A walking robot has six leaning leg frames round its body. This part joins their upper ends and carries the rider's floor and seat. Positions are from the body's axis, as distance out and distance across, and repeat every 60°.

- Each frame offers a level ledge with M6 threads at (336, ±90) and a 6 mm dowel at (336, 0) that stands 10 mm high. An upright shoulder rises 346 mm from the axis.
- A hexagonal floor plate, 608 mm across flats, lies on top. Its M6 screws are at (298, ±105).
- The seat stand is held by M6 screws at (322, ±21), and each of its six feet presses down with 333 N.
- Electrics hang through the middle; keep 575 mm open across flats.
- Three standing legs at a time press their frames inward with about 3 kN each.
- Outdoor use; hands touch the edges.
- Five a year.

The frames, floor and seat all meet on one level, so a flat hexagonal ring serves all three. It is laser cut from 15 mm 6061-T6, then drilled, reamed and tapped in a jig, and anodised. Five a year justify no tooling.

The outside is 691.4 mm across flats, which leaves 0.3 mm to each frame's shoulder. The inside is 584 mm, so the floor plate rests on a 12 mm ledge all round. The band between is 53.7 mm wide and holds every hole from 298 to 336 mm.

Three inward loads of 3 kN, each in the middle of a straight side, bend the hexagon with about 0.22 × 3 kN × 0.32 m = 210 N m, or some 37 MPa at a dowel hole. Dowel holes are 6.03 mm, with a lead-in from below. Floor and stand screws find threads through the full 15 mm, so no nuts are needed underneath. Both faces have their edges broken by 0.3 mm.

The part in FreeCAD (millimetres):

```python
"""Top ring."""

import math
import FreeCAD as App
import Part
from FreeCAD import Vector

LEGS = {"front": -90, "front right": -30, "rear right": 30, "rear": 90, "rear left": 150, "front left": 210}
LEAD_IN, EDGE_BREAK = 0.5, 0.3
SLIP = 0.03
CLEAR = {3: 3.4, 4: 4.5, 5: 5.5, 6: 6.6, 8: 9}
DOWEL_D = 6
RING_T = 15
RING_APOTHEM = 346
RING_INSIDE = 292
RING_CORNER = 30
RING_PLAY = 0.3
RING_SCREWS, RING_DOWELS = [(336, -90), (336, 90)], [(336, 0)]
TRAY_EDGE_SCREWS = [(298, -105), (298, 105)]
STAND_PAD_RADIUS = 322
STAND_PAD_SCREWS = [(0, -21), (0, 21)]
UP, DOWN = Vector(0, 0, 1), Vector(0, 0, -1)


def polar(azimuth, radius):
    return Vector(radius * math.cos(math.radians(azimuth)), radius * math.sin(math.radians(azimuth)), 0)


def round_of(count, radius, start=0):
    return [polar(start + k * 360 / count, radius) for k in range(count)]


def on_each_side(points):
    """Points given for the leg at azimuth 0, repeated for all six."""
    return [App.Rotation(UP, a).multVec(Vector(x, y, 0)) for a in LEGS.values() for x, y in points]


def at(points, z):
    return [Vector(p.x, p.y, z) for p in points]


def bore(plate, places, d, depth, lead=0, direction=DOWN):
    """Holes into the plate from each place, with a lead-in."""
    plate = plate.cut([Part.makeCylinder(d / 2, depth, p, direction) for p in places])
    if lead:
        plate = plate.cut([Part.makeCone(d / 2 + lead, d / 2, lead, p, direction) for p in places])
    return plate


def break_edges(plate, thickness):
    """Chamfer the outline and the openings of a flat plate, on both faces."""
    edges = [e for e in plate.Edges if abs(e.CenterOfMass.z - thickness / 2) > thickness / 4]
    return plate.makeChamfer(EDGE_BREAK, edges)


def hexagon(apothem, radius, thickness):
    points = round_of(6, apothem / math.cos(math.radians(30)))
    prism = Part.Face(Part.makePolygon(points + points[:1])).extrude(Vector(0, 0, thickness))
    corners = [e for e in prism.Edges if e.BoundBox.ZLength > thickness / 2]
    return prism.makeFillet(radius, corners)


TRAY_SCREWS = on_each_side(TRAY_EDGE_SCREWS)
STAND_SCREWS = on_each_side([(STAND_PAD_RADIUS + x, y) for x, y in STAND_PAD_SCREWS])

ring = hexagon(RING_APOTHEM - RING_PLAY, RING_CORNER, RING_T)
ring = ring.cut(hexagon(RING_INSIDE, RING_CORNER, RING_T))
ring = break_edges(ring, RING_T)
ring = bore(ring, at(on_each_side(RING_SCREWS), RING_T), CLEAR[6], RING_T)
ring = bore(ring, at(on_each_side(RING_DOWELS), 0), DOWEL_D + SLIP, RING_T, LEAD_IN, UP)
ring = bore(ring, at(STAND_SCREWS + TRAY_SCREWS, RING_T), 6, RING_T)

result = ring
Part.show(result)
```
